- Closes the top of a nylon hand knob on garden shears, and keeps a loose M6 nut in its pocket when the knob is taken off.
- Depths run down from the knob's crown, with which the cap should be flush.
- Opening: round, 23.6 mm across at 7.5 mm depth, slightly wider at the top. Below that depth it widens behind a ledge.
- Four ribs, 2.2 mm wide and at 90 degrees to each other, cross the space below the ledge.
- A hub 16 mm across stands in the middle, its top at 1.6 mm depth. The nut lies inside it, and the bolt ends at 5.5 mm depth.
- Pushed in by hand, once, without tools or glue. Afterwards it carries the nut's weight, knocks, and a light push of about 10 N whenever the knob goes back on: the bolt's end then lifts the nut against the cap until the thread catches.
- Outdoors, in sunlight; 50,000 a year.

A cap that goes in once by hand can simply snap in. It is moulded in unfilled, UV-stabilised PA6, which bends further than a glass-filled grade before it cracks.

The disc is 1.6 mm thick, so it rests on the hub and ends flush with the crown. It drops into the opening with 0.3 mm to spare all round at the crown, and 0.1 mm at the ledge, where the cap is 23.4 mm across.

Below it, a skirt about 1 mm thick is cut into four legs, with gaps wide enough to pass the ribs. Each leg is about 5 mm wide at its root and has a 0.5 mm barb that catches 0.3 mm below the ledge.

Going in, a barb bends inward by 0.4 mm over a length of 6.2 mm. As a flat leg that is 1.5 x 1.1 x 0.4 / 6.2² = 1.7% strain, which PA6 takes.

A 10 N push from the nut is 2.5 N per barb, about 1 mm outside the leg's middle. With 1000 MPa for moist PA6 and 0.45 mm⁴ for the leg's section, it bends the leg inward by 2.5 x 1 x 6.2² / (2 x 1000 x 0.45) = 0.1 mm. The disc domes and tilts the leg by about as much again. Half of the 0.4 mm catch remains, so the cap holds.

The mould parts at the barbs' crest, so they need no slides.

The part in CadQuery (millimetres):

```python
"""Knob cap. Z points up, out of the knob, whose crown is at z = KNOB_TOP."""

import math

import cadquery as cq

KNOB_TOP = 26.5
CATCH_Z = 19
CAP_D = 23.4
CAP_T = 1.6
BARB, BARB_Z = 0.5, CATCH_Z - 0.3


def cap_gaps():
    """Leaves four barbed legs of the cap's skirt."""
    top, depth = KNOB_TOP - CAP_T, 10
    half = 12.4 / 2
    flare = half + depth * math.tan(math.radians(3))
    gap = (
        cq.Workplane("XZ")
        .polyline([(-half, top), (half, top), (flare, top - depth), (-flare, top - depth)])
        .close()
        .extrude((CAP_D + 4) / 2, both=True)
        .rotate((0, 0, 0), (0, 0, 1), 45)
    )
    return gap.union(gap.rotate((0, 0, 0), (0, 0, 1), 90))


r, under = CAP_D / 2, KNOB_TOP - CAP_T
cap = (
    cq.Workplane("XZ")
    .polyline([
        (0, under), (r - 1.15, under), (r - 1, BARB_Z - 2), (r - 0.2, BARB_Z - 2), (r + BARB, BARB_Z - 0.4), (r + BARB, BARB_Z), (r, BARB_Z),
        (r - 0.1, KNOB_TOP), (0, KNOB_TOP),
    ])
    .close()
    .revolve(360, (0, 0, 0), (0, 1, 0))
    .cut(cap_gaps())
)

result = cap
```
